This plate tops a mobile robot's base and carries cabinet and arm: 100 kg, 330 N m of tilt. From its centre, M10 screws pass down into 30 mm legs at (±222, ±205); the cabinet's M8 screws end in it at (±303, ±217) and (±317, ±203).

M4 screws, all repeated after a half turn:
- passing down to covers: (-386.5, ±68), (±170, -266.5), (±285, -266.5), (-374.5, ±48), (±140, -254.5)
- ending in it from above: (-383.5, ±146.1), (-308.2, ±266.5), (±232, -266.5)
- ending in it from below: (-366.9, -204.1), (-313.1, -257.9)

A tray's M4 screws end at (-15, ±176) and (335, ±176). A 213 x 300 battery centred at x = -148 lifts through. Neighbouring covers follow an 810 x 570 outline: ends flat to y = ±78, bowed at R800 through 10°, corners R78. Make 100 yearly.

Most of these screws end in the plate itself, so it must be thick enough to thread. I take 10 mm S235 steel, which gives an M8 screw room for a full diameter of thread without nuts below. Laser cutting makes the outline and window, and the small holes are then drilled and tapped.

The edge follows the covers' outline exactly and shows between them as a band.

The window is 540 x 330 mm with 30 mm corners, centred 25 mm forward. It clears the battery by 15 mm on each side. The strips beside it stay 120 mm wide, and its edge keeps 25 mm from the legs, so each leg bears on solid plate.

Screws that pass through get clearance holes of 11 and 4.5 mm. Those that end here get M8 and M4 threads.

CAD program (build123d, mm):

```python
"""Band plate. The base's top; its edge is the black band."""

import math
from collections import namedtuple
from build123d import *

CLEARANCE = {2.5: 2.9, 3: 3.4, 4: 4.5, 5: 5.5, 6: 6.6, 8: 9, 10: 11}  # ISO 273 medium
Ring = namedtuple("Ring", "count m pcd start", defaults=(0,))  # a circle of screws
Way = namedtuple("Way", "start heading steps")  # a sheet's outer face: (length, 0) runs straight, (radius, angle) turns left
HALF_L, HALF_W = 405, 285
FLAT_HALF, BOW_R, BOW_ANGLE, CORNER_R = 78, 800, 10, 78  # the ends are flat in the middle, then bowed
BOW_LAND = (HALF_W - FLAT_HALF - BOW_R * math.sin(math.radians(BOW_ANGLE)) - CORNER_R * (1 - math.sin(math.radians(BOW_ANGLE)))) / math.cos(math.radians(BOW_ANGLE))
CORNER_X = HALF_L - BOW_R + (BOW_R - CORNER_R) * math.cos(math.radians(BOW_ANGLE)) - BOW_LAND * math.sin(math.radians(BOW_ANGLE))
SKIN = 1.5
BAND_T = 10
CABINET_SEAM_X = 301
TAB_W = 14
TAB_HOLE = 17
TAB_M = 4
END_TAB_Y = 68
UPPER_TAB_X = (-285, -170, 170, 285)
CABINET_TAB_X = (-232, 232)
CABINET_TAB_BOW = 5
PANEL_INSET = 12
SERVICE_TAB_X = 140
CAMERA_TAB_Y = 48
LEG_X = 222
LEG_Y = 205
LEGS = [(a * LEG_X, b * LEG_Y) for a in (-1, 1) for b in (-1, 1)]
BAND_WINDOW = (540, 330)
BAND_WINDOW_X = -25
SCANNER_X = -340
SCANNER_Y = -231
SCANNER_SCREWS = Ring(2, 4, 76, 135)
RAIL_X = 345
RAIL_Y = 245
SHOE_SCREWS = ((-42, -28), (-28, -42))
TRAY_X = 160
TRAY_SCREWS = (350, 352)


def polar(r, angle, z=0):
    return Vector(r * math.cos(math.radians(angle)), r * math.sin(math.radians(angle)), z)


def circle_of(ring, z=0):
    return [Pos(polar(ring.pcd / 2, ring.start + 360 * k / ring.count, z)) for k in range(ring.count)]


def grid(length, width, x=0, y=0):
    return [(x + a * length / 2, y + b * width / 2) for a in (-1, 1) for b in (-1, 1)]


def way_edges(way, inset=0):
    """The lines and arcs of a way, moved to its left by inset."""
    at, ahead, edges = Vector(*way.start), polar(1, way.heading), []
    for size, angle in way.steps:
        left = ahead.rotate(Axis.Z, 90)
        if angle:
            centre = at + left * size
            edges.append(Edge.make_three_point_arc(*(centre - left.rotate(Axis.Z, a) * (size - inset) for a in (0, angle / 2, angle))))
            at, ahead = centre - left.rotate(Axis.Z, angle) * size, ahead.rotate(Axis.Z, angle)
        else:
            edges.append(Edge.make_line(at + left * inset, at + ahead * size + left * inset))
            at += ahead * size
    return edges


CORNER = [(BOW_R, BOW_ANGLE), (BOW_LAND, 0), (CORNER_R, 90 - BOW_ANGLE)]
NOSE_STEPS = [*CORNER[::-1], (2 * FLAT_HALF, 0), *CORNER]
OUTLINE = Way((-CORNER_X, HALF_W), 180, 2 * [*NOSE_STEPS, (2 * CORNER_X, 0)])


def plan(inset=0):
    return Face(Wire(way_edges(OUTLINE, inset)))


def twice(points):
    """The points, and the same after a half turn."""
    return [*points, *((-x, -y) for x, y in points)]


def side_tabs(xs, inset=0):
    """Tabs on the left side: x, y of the cover's inside, and the way in."""
    return [(x, inset + SKIN - HALF_W, 90) for x in xs]


def end_tabs(y, inset=0):
    return [(inset + SKIN - HALF_L, side * y, 0) for side in (-1, 1)]


def leg_tabs(seam_x):
    return [(-(seam_x + CORNER_X) / 2, side * (HALF_W - SKIN), -side * 90) for side in (-1, 1)]


def bow_tabs(angle):
    at = Vector(BOW_R - HALF_L, FLAT_HALF) + polar(math.sqrt((BOW_R - SKIN) ** 2 - (TAB_W / 2) ** 2), 180 - angle)
    return [(at.X, side * at.Y, -side * angle) for side in (-1, 1)]


UPPER_END_TABS, UPPER_SIDE_TABS = end_tabs(END_TAB_Y), side_tabs(UPPER_TAB_X)
CAMERA_TABS, SERVICE_TABS = end_tabs(CAMERA_TAB_Y, inset=PANEL_INSET), side_tabs((-SERVICE_TAB_X, SERVICE_TAB_X), PANEL_INSET)
CABINET_END_TABS, CABINET_SIDE_TABS = bow_tabs(CABINET_TAB_BOW) + leg_tabs(CABINET_SEAM_X), side_tabs(CABINET_TAB_X)


def tab_holes(tabs):
    return [tuple(Vector(x, y) + polar(TAB_HOLE, way))[:2] for x, y, way in tabs]


def holes(points, d):
    with Locations(*points):
        Circle(d / 2, mode=Mode.SUBTRACT)


SCANNER_HOLES = twice([tuple(at.position + Vector(SCANNER_X, SCANNER_Y))[:2] for at in circle_of(SCANNER_SCREWS)])
SHOE_HOLES = [(a * (RAIL_X + x), b * (RAIL_Y + y)) for a in (-1, 1) for b in (-1, 1) for x, y in SHOE_SCREWS]

with BuildPart() as plate:
    with BuildSketch():
        add(plan())
        with Locations((BAND_WINDOW_X, 0)):
            RectangleRounded(*BAND_WINDOW, 30, mode=Mode.SUBTRACT)
        holes(LEGS, CLEARANCE[10])
        holes(twice(tab_holes(UPPER_END_TABS + UPPER_SIDE_TABS + CAMERA_TABS + SERVICE_TABS)), CLEARANCE[TAB_M])
        holes(twice(tab_holes(CABINET_END_TABS + CABINET_SIDE_TABS)) + grid(*TRAY_SCREWS, TRAY_X), TAB_M)
        holes(SCANNER_HOLES, SCANNER_SCREWS.m)
        holes(SHOE_HOLES, 8)
    extrude(amount=BAND_T)

result = plate.part
```
